Each drawer in our dressing table is steered at its tail by a small guide on a wooden centre runner. Five a table makes 15,000 a year.

Heights are from the drawer sill, in mm. The runner has a neck 14 wide up to 5, then a head 22 wide up to 9. The drawer's bottom board has its underside at 10.5, and its rear edge stops 2 short of the drawer back's rear face. The back is 12 mm plywood and starts at 14.5. A 3.5 mm pan-head screw goes into it on the centreline at 26.5.

The guide carries the tail of the closed drawer, about 25 N. The tail may rise 1 mm before another part stops it, and the guide must not catch first. Nothing may hang below the sill. The drawer is pushed in from the front, blind, and has to find the runner. Sideways, let the fitter centre it.

The gap between runner and drawer bottom is 1.5 mm, so the guide's roof is 1.5 mm zinc-coated steel and fills it. At 15,000 a year a progressive die pays, with a multi-slide to close the channel.

The channel is 28 mm wide outside and wraps the runner's head. Its lips leave a 15 mm mouth round the 14 mm neck, so they steer with 0.5 mm a side. They sit 1.5 mm below the head. That is more than the 1 mm the tail may rise, so they never take the lift. Their undersides are 2 mm above the sill.

At the leading end the lips' corners are cut back 2.5 mm, which widens the mouth to 20 mm and lets it find the runner.

A tab turns up behind the drawer. Its 6.5 x 4 mm slot lies crosswise for centring. All bends have a 1.5 mm inside radius, which fits in the space behind the bottom board.

CAD program (CadQuery, mm):

```python
"""Guide.

Y points up, from the underside of the drawer's bottom board, 10.5 above the sill.
Z points to the drawer's front, from the rear face of the drawer back.
"""

import cadquery as cq

CLEAR = {3: 3.3, 3.5: 4, 4: 4.5}
GUIDE_T, GUIDE_R, GUIDE_L, GUIDE_W, GUIDE_DROP, GUIDE_MOUTH, GUIDE_LEAD = 1.5, 1.5, 14, 28, 8.5, 15, 2.5
TAB_W, TAB_H, TAB_R, SLOT_UP, SLOT_L = 21, 22, 3, 16, 6.5

t, r, neck = GUIDE_T, GUIDE_R, GUIDE_R + GUIDE_T

plane = cq.Workplane("XY", origin=(0, -GUIDE_DROP / 2, neck))
bore = plane.rect(GUIDE_W - 2 * t, GUIDE_DROP - 2 * t).extrude(GUIDE_L).edges("|Z").fillet(r)
mouth = plane.center(0, -GUIDE_DROP / 2).rect(GUIDE_MOUTH, GUIDE_DROP).extrude(GUIDE_L)
guide = (
    plane.rect(GUIDE_W, GUIDE_DROP)
    .extrude(GUIDE_L)
    .edges("|Z")
    .fillet(r + t)
    .cut(bore)
    .cut(mouth)
    .edges("<Z")
    .edges("|Y")
    .edges("<Y")
    .chamfer(GUIDE_LEAD)
)

tab = (
    cq.Workplane("YZ")
    .moveTo(TAB_H, -t)
    .lineTo(TAB_H, 0)
    .lineTo(r, 0)
    .tangentArcPoint((0, r), relative=False)
    .lineTo(0, neck)
    .lineTo(-t, neck)
    .lineTo(-t, r)
    .tangentArcPoint((r, -t), relative=False)
    .close()
    .extrude(TAB_W / 2, both=True)
    .edges("|Z and >Y")
    .fillet(TAB_R)
)
slot = cq.Workplane("XY").center(0, SLOT_UP).slot2D(SLOT_L, CLEAR[3.5]).extrude(-t)

result = guide.union(tab).cut(slot)
```
